An actuator's carriage runs under a fixed cover, and the customer's load sits above that cover. Design the piece that joins them, for 4,000 actuators a year.

Heights are from the carriage's top face, which is 37.4 mm wide over its 0.3 mm edge chamfers and 28.5 mm long, with two M5 threads, 30 mm apart across the travel and 8 mm deep. The cover is 62 mm wide; its underside is at 11 mm and its screw heads reach 14.5 mm. The rail's top, 59.6 mm wide, lies 2.5 mm below the datum. Nothing may touch cover or rail at any point of the travel.

The customer bolts a flat plate to two M5 threads, 74 mm apart across the travel. It may press down with 4,900 N, shared between the two, and is driven with 680 N along the axis. The surroundings are dry, with some swarf.

The load has to go round the cover, so the section is a shallow U: a floor under the cover and a wing on each side. It is milled from 6061-T6 flat bar on both sides and anodised.

The wings stand 64 mm apart, 1 mm clear of the cover on each side, and are 11 mm wide for the M5 threads. Their tops are at 15 mm, 0.5 mm over the cover's screw heads. Below, they reach 1 mm past the carriage's top and straddle it with 0.2 mm of play, which squares the table within 0.4°; 1.5 mm remains over the rail.

The floor is 9.5 mm thick, 1.5 mm under the cover, with M5 heads sunk 5.4 mm. The load bends it over the carriage's edge. Counting only the full-depth metal beside the screw holes, the stress is 2,450 × 18.6 / (19 × 9.5² / 6) = 159 MPa, within this alloy's yield.

The part in CadQuery (millimetres):

```python
"""Table."""

import cadquery as cq

METRIC = {2: (0.4, 1.6, 2.4), 2.5: (0.45, 2.05, 2.9), 3: (0.5, 2.5, 3.4), 4: (0.7, 3.3, 4.5), 5: (0.8, 4.2, 5.5)}
TAP_RUNOUT = 3  # pitches of drilled hole under a blind thread
THREAD_SINK = 0.2
AXIS_Z = 22
BASE_CBORE_D = 9.5
BASE_CBORE_H = 5.4
BLOCK_L = 28.5
BLOCK_W = 37.4
BLOCK_TOP = 11
TOP_HOLE_Y = 15
TOP_M = 5
TABLE_W, TABLE_TOP, WING_W, TABLE_FLOOR_Z, TABLE_R, TABLE_EDGE = 86, 48, 11, 42.5, 3, 0.5
REGISTER_H, REGISTER_PLAY = 1, 0.2
TABLE_HOLE_Y = 37
TABLE_DEPTH = 10
TABLE_SEAT_Z = AXIS_Z + BLOCK_TOP
UPWARD = (True, True, False)


def tapped_hole(body, plane, points, size, depth):
    """A blind thread at the points, with its tap drill running on below."""
    pitch, drill, _ = METRIC[size]
    return (
        body.copyWorkplane(plane)
        .pushPoints(points)
        .cskHole(size, size + 2 * THREAD_SINK, 90, depth)
        .copyWorkplane(plane)
        .pushPoints(points)
        .hole(drill, depth + TAP_RUNOUT * pitch)
    )


inner, bottom = TABLE_W / 2 - WING_W, -REGISTER_H
top, floor, register = TABLE_TOP - TABLE_SEAT_Z, TABLE_FLOOR_Z - TABLE_SEAT_Z, (BLOCK_W + REGISTER_PLAY) / 2

well = cq.Workplane("XY", origin=(0, 0, floor)).box(BLOCK_L, 2 * inner, top - floor, centered=UPWARD)
seat = cq.Workplane("XY", origin=(0, 0, bottom)).box(BLOCK_L, 2 * register, REGISTER_H, centered=UPWARD)
table = (
    cq.Workplane("XY", origin=(0, 0, bottom))
    .box(BLOCK_L, TABLE_W, top - bottom, centered=UPWARD)
    .edges("|X and <Z")
    .fillet(TABLE_R)
    .cut(well)
    .cut(seat)
    .edges("|X and >Z")
    .chamfer(TABLE_EDGE)
)
table = (
    table.copyWorkplane(cq.Workplane("XY", origin=(0, 0, floor)))
    .pushPoints([(0, TOP_HOLE_Y), (0, -TOP_HOLE_Y)])
    .cboreHole(METRIC[TOP_M][2], BASE_CBORE_D, BASE_CBORE_H)
)
table = tapped_hole(
    table,
    cq.Workplane("XY", origin=(0, 0, top)),
    [(0, TABLE_HOLE_Y), (0, -TABLE_HOLE_Y)],
    TOP_M,
    TABLE_DEPTH,
)

result = table
```
